A stepped pin passes through a fork in a robot's linkage, and on its thin side it needs support in the ear. Distances are from the fork's middle plane. The ear runs from 32 to 74 mm out and has a 60 mm bore. The pin is 50 mm thick here and ends 50 mm out, with an M12 thread in its end. A bearing's inner ring ends 20 mm out and has to be clamped toward the middle. This side carries up to 50 kN across the pin. Wash water reaches the outer end. We make 900 a year, three for each robot.

Turned as a cup, this piece does two jobs: it fills the space between pin and ear, and it clamps the bearing. It is 54 mm long, from the ring to the ear's outer face, and 59.95 mm outside. The 50.05 mm bore is 32 mm deep, so its floor stays 2 mm clear of the pin's end. That gap matters: an M12 screw through the 22 mm floor then pulls the rim against the ring, and not the floor against the pin.

The wall is only about 5 mm, but it lies between pin and ear and is pressed, not bent. Pin, sleeve and ear overlap over 18 mm, so the pressure is 50,000 / (50 × 18) = 56 MPa. I use 42CrMo4, so the thin wall doesn't spread under repeated load. Outside and bore are cut in one chucking to run true. The outer end is painted and the fits are masked.

The part in CadQuery (millimetres):

```python
"""Fork sleeve. z = 0 is the fork's middle plane, and outward is -z: the rim is at z = -20, the outer end at z = -74."""

import cadquery as cq

CLEAR = {3: 3.4, 4: 4.5, 5: 5.5, 6: 6.6, 8: 9, 10: 11, 12: 13.5, 16: 17.5, 20: 22}
SLIP = 0.05  # off a shaft
ROD_BEARING = (50, 80, 40)  # SL04 5010 PP
FORK_W = 148
FORK_BORE = 60
FORK_PIN_END = -50

lead = 0.5

result = (
    cq.Workplane("XY", origin=(0, 0, -FORK_W / 2))
    .circle((FORK_BORE - SLIP) / 2)
    .extrude((FORK_W - ROD_BEARING[2]) / 2)
    .faces(">Z")
    .workplane()
    .hole(ROD_BEARING[0] + SLIP, 2 - FORK_PIN_END - ROD_BEARING[2] / 2)
    .edges("<Z or >Z")
    .chamfer(lead)
    .faces("<Z")
    .workplane()
    .hole(CLEAR[12])
    .edges(cq.selectors.RadiusNthSelector(0))
    .chamfer(lead)
)
```
